- Holds the clamp that anchors a robot's main cable harness inside its base, where the harness starts to twist.
- Datum: the base's underside and its turning axis, in the middle plane.
- The wall to mount on faces rearward, 264 mm behind the axis, with two M8 threads 169 up and 24 either side of the middle.
- Under them a window goes through the wall, 220 wide, from 34 to 150 up.
- The harness, 32 mm thick, runs front to back through the window, 92 up. Its clamp is 66 high, 86 wide and 30 long, centred 236 behind the axis, with two M6 screws 66 apart.
- Clamp and bracket are closed on the harness outside, then brought in from the rear.
- Load: allow 100 N in any direction.
- Dry, inside a closed box. 300 needed yearly.

The threads are above the window and the harness runs through it, so the bracket is an angle: one leg down the wall, one forward into the window. A 6 mm S235 strip, laser-cut and folded once by 90 degrees, does this without welding.

The upright leg is 47 mm long, with two 9 mm holes for the M8 screws. Their heads face the rear, where the fitter works. The other leg is 42 long and its underside lies 125 up, so a 66 mm clamp hung below it centres the harness at 92. It passes 19 mm under the window's upper edge.

The strip is 90 wide, to back the 86 mm clamp. The M6 threads are cut in the 6 mm plate, so no nuts are needed in the window. At 100 N on a lever of about 82 mm, the section through the holes (432 mm³) sees 19 MPa.

CAD program (build123d, mm):

```python
"""Base bracket. The origin is the middle of the upright leg's top edge, on its rear face: 184 above the base's underside and 270 behind its axis. X points down and Z forward."""

import math
from collections import namedtuple
from functools import cache
from build123d import *

LEAD_IN = 0.8  # chamfer at the mouth of a milled seat
DOWEL_FLOAT = 1
PITCH = {3: 0.5, 4: 0.7, 5: 0.8, 6: 1, 8: 1.25, 10: 1.5, 12: 1.75, 16: 2, 20: 2.5}
KEYS = {5: (5, 3, 2.3), 6: (6, 3.5, 2.8), 8: (7, 4, 3.3), 10: (8, 5, 3.3)}  # DIN 6885 by width: height, depth in shaft, depth in hub
DRILL_POINT = 118
Seat = namedtuple("Seat", "on d height mouth", defaults=(None,))  # a milled round: its floor, how high it is cleared, and how high a fit's mouth lies
Flat = namedtuple("Flat", "on length width height")  # a face-milled flat
Holes = namedtuple("Holes", "on at d depth tap thread pitch sink reamed", defaults=(0, 0, 0, None, False))
DowelSlot = namedtuple("DowelSlot", "on d depth")  # milled along its plane's X
Keyseat = namedtuple("Keyseat", "shaft width length middle")  # lies toward +X
Folded = namedtuple("Folded", "thickness radius width legs angles holes")  # holes: leg, along it, across, diameter
Clamp = namedtuple("Clamp", "pitch length height lining sink", defaults=(0, 0))


def sin(degrees):
    return math.sin(math.radians(degrees))


def cos(degrees):
    return math.cos(math.radians(degrees))


def tan(degrees):
    return math.tan(math.radians(degrees))


def face(way, x=0, y=0, z=0):
    """The plane through a point that looks along "+X", "-Y" and so on."""
    normal = [int(way[0] + "1") * (way[1] == axis) for axis in "XYZ"]
    return Plane((x, y, z), x_dir=(0, 1, 0) if way[1] == "X" else (1, 0, 0), z_dir=tuple(normal))


def tapped(on, at, m, thread, pitch=None):
    pitch = pitch or PITCH[m]
    return Holes(on, at, round(m - pitch + 0.01, 1), thread + 3 * pitch, m, thread, pitch)


MAIN_BUNDLE, TURRET_BUNDLE, ARM_BUNDLE, DRESS_BUNDLE, J2_BUNDLE = 32, 30, 28, 23, 12
FOLDED_CORNER = 5
CLAMPS = {MAIN_BUNDLE: Clamp(66, 86, 66, 8, 12), **dict.fromkeys((TURRET_BUNDLE, ARM_BUNDLE), Clamp(40, 59, 42)),
                       DRESS_BUNDLE: Clamp(33, 50, 36), J2_BUNDLE: Clamp(20, 37, 27)}
BASE_BRACKET = Folded(6, 6, 90, (47, 42), (90,), [(0, 15, across, 9) for across in (24, -24)])
BASE_CLAMP_ALONG = 22


def turned(outline, on=Plane.XY, mode=Mode.ADD):
    """Revolves (diameter, height) points about the plane's normal; a third number rounds that corner."""
    with BuildSketch() as profile:
        Polygon(*[(p[0] / 2, p[1]) for p in outline], align=None)
        for d, z, *radius in outline:
            if radius:
                fillet(profile.vertices().sort_by_distance((d / 2, z))[0], radius[0])
    upright = Plane(on.origin, x_dir=on.x_dir, z_dir=-on.y_dir)
    revolve(upright * profile.sketch, Axis(on.origin, on.z_dir), mode=mode)


def block(length, width, radius, low, high, on=Plane.XY, mode=Mode.ADD, taper=0, edge=0):
    with BuildSketch(on.offset(low)) as outline:
        RectangleRounded(length, width, radius) if radius else Rectangle(length, width)
    raised(outline.sketch, on.z_dir, high - low, mode, taper, edge)


def raised(sketch, way, height, mode=Mode.ADD, taper=0, edge=0):
    """Extrudes a sketch, with draft and a rounded far edge if asked."""
    way, outline = Vector(way), sketch.face()
    with BuildPart() as lump:
        extrude(outline if outline.normal_at().dot(way) > 0 else -outline, height, taper=taper)
        if edge:
            fillet(lump.faces().sort_by(Axis((0, 0, 0), way))[-1].edges(), edge)
    add(lump.part, mode=mode)


def hole_outline(holes):
    steps = [holes.sink] if holes.sink else []
    steps += [(holes.tap, holes.thread)] if holes.tap else []
    outline, top = [(0, 0)], 0
    for d, low in [*steps, (holes.d, holes.depth)]:
        outline += [(d, -top), (d, -low)]
        top = low
    return [*outline, (0, -holes.depth - holes.d / 2 / tan(DRILL_POINT / 2))]


def machined(cuts):
    """Takes seats, flats, slots, holes and keyseats out of the piece."""
    for cut in cuts:
        if isinstance(cut, Seat):
            wall = [(cut.d, cut.height)]
            if cut.mouth:
                wall = [(cut.d, cut.mouth - LEAD_IN), (cut.d + 2 * LEAD_IN + 0.2, cut.mouth + 0.1)]
            turned([(0, 0), (cut.d, 0), *wall, (0, wall[-1][1])], cut.on, Mode.SUBTRACT)
        elif isinstance(cut, Flat):
            block(cut.length, cut.width, 20, 0, cut.height, cut.on, Mode.SUBTRACT)
        elif isinstance(cut, DowelSlot):
            with BuildSketch(cut.on) as slot:
                SlotCenterToCenter(2 * DOWEL_FLOAT, cut.d)
            extrude(slot.sketch, cut.depth, dir=-cut.on.z_dir, mode=Mode.SUBTRACT)
        elif isinstance(cut, Keyseat):
            with BuildSketch(face("+X", cut.shaft / 2 - KEYS[cut.width][1], 0, cut.middle)) as slot:
                SlotOverall(cut.length, cut.width, rotation=90)
            extrude(slot.sketch, KEYS[cut.width][0], mode=Mode.SUBTRACT)
        else:
            with BuildPart() as drill:
                turned(hole_outline(cut))
            add([Location(cut.on) * Pos(*p) * drill.part.solid() for p in cut.at], mode=Mode.SUBTRACT)


def clamp_screws(bundle):
    return ((CLAMPS[bundle].pitch / 2, 0), (-CLAMPS[bundle].pitch / 2, 0))


def clamp_holes(on, thickness, bundle, clamps):
    """Tapped holes for clamps at (x, y, heading of the harness)."""
    return tapped(on, [(x - u * sin(heading), y + u * cos(heading)) for x, y, heading in clamps for u, _ in clamp_screws(bundle)], 6, thickness + 3)


def bend_centre(strip, angle):
    """How far above the underside a bend's axis lies."""
    return strip.radius + strip.thickness if angle > 0 else -strip.radius


def leg(strip, number):
    """The underside of a folded strip where that leg's flat begins."""
    place = Location()
    for length, angle in list(zip(strip.legs, strip.angles))[:number]:
        reach = bend_centre(strip, angle)
        place = place * Pos(length, 0, reach) * Rot(0, -angle, 0) * Pos(0, 0, -reach)
    return Plane(place)


def folded(strip, drilled=()):
    with BuildPart() as piece:
        for number, length in enumerate(strip.legs):
            flat = leg(strip, number)
            with BuildSketch(flat):
                Rectangle(length, strip.width, align=(Align.MIN, Align.CENTER))
                if number in (0, len(strip.angles)):
                    fillet(vertices().group_by(Axis.X)[bool(number)], FOLDED_CORNER)
                for on, along, across, d in strip.holes:
                    if on == number:
                        with Locations((along, across)):
                            Circle(d / 2, mode=Mode.SUBTRACT)
            extrude(amount=strip.thickness)
            if number < len(strip.angles):
                with BuildSketch(Plane(flat.from_local_coords((length, 0, strip.thickness / 2)), flat.y_dir, flat.x_dir)):
                    Rectangle(strip.width, strip.thickness)
                angle = strip.angles[number]
                revolve(axis=Axis(flat.from_local_coords((length, 0, bend_centre(strip, angle))), (0, -angle, 0)), revolution_arc=abs(angle))
        machined(drilled)
    return piece.part


BASE_BRACKET_HOLES = [clamp_holes(leg(BASE_BRACKET, 1).offset(BASE_BRACKET.thickness), BASE_BRACKET.thickness, MAIN_BUNDLE, [(BASE_CLAMP_ALONG, 0, 0)])]


@cache
def make_base_bracket():
    return folded(BASE_BRACKET, BASE_BRACKET_HOLES)


result = make_base_bracket()
```
